A bench-top gel analyser needs a skirt round the front and sides of its base, 400 a year, wiped with ethanol. With x from mid-width, y rearward from a line 258.5 ahead of the rear edge and z from the bench (mm), it drops over a floor pan with outer faces at x ±370, y -208.3, front corners cut off from (±346.7,-208.3) to (±370,-185) and underside z 15 (M3 at y -165/20/225, z 26), and carries the covers' front edge at z 95, bowed at R2000 from y -253, with 2.9 mm screws at (-200,-222) and (-100,-228), M3 at (-48,-225) and (178,-220), and a hand's 50 N. The covers overlap its sides from x ±371.9 with M3 at z 102, y -170/-70/70/230, plus -25/20 on the right, where hose unions pass at z 46: 10 mm at y 30, 8 mm at y 60/90/120/150/180; an M4 earth stud sits left at (205,60), and cooling air leaves forward at x ±272, z 55.

One strip of 1.5 mm steel DC01, cut, bent and powder coated, wraps the floor pan with 0.2 mm a side left for paint. No edge folds inward, so it can drop over the pan. At the front it folds forward into a ledge at z 95, 41.5 mm deep in the middle, whose edge follows the covers' bow 1.5 mm inside it. A 50 N hand at that edge, spread over 100 mm, gives 50 x 41.5 / (100 x 1.5²/6) = 55 MPa, which mild steel stands. The ledge stops 6 mm short of the rounded corners, so the two bends never meet. The sides rise 14 mm above the covers' lower edge to take their screws, in drawn collars with 2.8 mm of M3 thread. The vents are 4.6 mm holes, 132 on each side of the front, too small for a finger.

The model, in CadQuery:

```python
"""Apron."""

import cadquery as cq

HALF, FRONT, BACK, SKIRT = 375, -253, 260, 95
BOW = 2000
GAP = 0.3
WALL = 3
VENT_D = 4.6
VENT_PITCH = 10
T = 1.5
COLLAR_H = 1.3
FOOT = 15
BASE_X, BASE_FRONT, BASE_BACK, BASE_R = HALF - WALL - GAP, -210, BACK - T, 25
APRON_SCREWS = [(y, 26) for y in (-165, 20, 225)]
SKIRT_SCREWS, SLOT_SCREWS, HOOD_SCREWS = ([(y, SKIRT + 7) for y in ys] for ys in ((-170, -70), (-25, 20), (70, 230)))
DECK_POSTS = [(-200, -222), (-100, -228)]
FRONT_POSTS = [(-48, -225), (178, -220)]
APRON_BOND = (205, 60)
STRIP_AT = (105, 46)
PORTS = [(STRIP_AT[0] + 30 * (k - 2.5), STRIP_AT[1]) for k in range(6)]  # overflow, waste, four reagents
PORT_THREADS = [10] + [8] * 5


def block(x0, x1, y0, y1, z0, z1):
    """A block between two opposite corners."""
    return cq.Workplane("XY", origin=((x0 + x1) / 2, (y0 + y1) / 2, z0)).box(
        abs(x1 - x0), abs(y1 - y0), z1 - z0, centered=(True, True, False)
    )


def posts(spots, d, z0, z1, plane="XY"):
    """Round posts from z0 to z1."""
    return cq.Workplane(plane).workplane(offset=z0).pushPoints(spots).circle(d / 2).extrude(z1 - z0)


def field(x, y, columns, rows):
    """Staggered vent holes about (x, y)."""
    return [(x + VENT_PITCH * (i + j % 2 / 2 - columns / 2 + 0.25), y + VENT_PITCH / 2 * (j - (rows - 1) / 2)) for j in range(rows) for i in range(columns)]


flat = BASE_X - BASE_R - 6

# soffit on which the covers stand
soffit = (
    cq.Workplane("YZ")
    .polyline([
        (BASE_FRONT, 80),
        (BASE_FRONT + T, 80),
        (BASE_FRONT + T, SKIRT),
        (FRONT, SKIRT),
        (FRONT, SKIRT - T),
        (BASE_FRONT, SKIRT - T),
    ])
    .close()
    .extrude(flat, both=True)
    .edges(cq.selectors.NearestToPointSelector((0, BASE_FRONT, SKIRT - T)))
    .fillet(T)
    .edges(">Y and >Z")
    .fillet(2 * T)
    .intersect(posts([(0, FRONT + BOW)], 2 * BOW - WALL, 0, SKIRT))
)

top = SKIRT - 3 * T
inside = block(-BASE_X + T, BASE_X - T, BASE_FRONT + T, BASE_BACK, FOOT, top).edges("|Z and <Y").fillet(BASE_R - T)
skirt = block(-BASE_X, BASE_X, BASE_FRONT, BASE_BACK, FOOT, top).edges("|Z and <Y").fillet(BASE_R).cut(inside)

body = soffit.union(skirt)
for s in (-1, 1):
    body = body.union(block(s * BASE_X, s * (BASE_X - T), BASE_FRONT + BASE_R + 6, BASE_BACK, 80, SKIRT + 14))

    # Drawn collars, tapped M3
    screws = SKIRT_SCREWS + HOOD_SCREWS + SLOT_SCREWS * (s > 0)
    collar_end = s * (BASE_X - T - COLLAR_H)
    body = body.union(posts(screws, 3 + T, s * (BASE_X - T), collar_end, "YZ"))
    body = body.cut(posts(screws, 3, s * BASE_X, collar_end, "YZ"))

    body = body.cut(posts(field(s * 272, 55, 12, 11), VENT_D, -BASE_FRONT, -BASE_FRONT - T, "XZ"))

body = body.cut(posts(APRON_SCREWS, 3.4, -HALF, HALF, "YZ"))
for spot, d in zip(PORTS, PORT_THREADS):
    body = body.cut(posts([spot], d + 0.4, 0, HALF, "YZ"))
body = body.cut(posts(DECK_POSTS + FRONT_POSTS, 3.4, SKIRT - T, SKIRT))
body = body.cut(posts([APRON_BOND], 4, 0, -HALF, "YZ"))

result = body
```
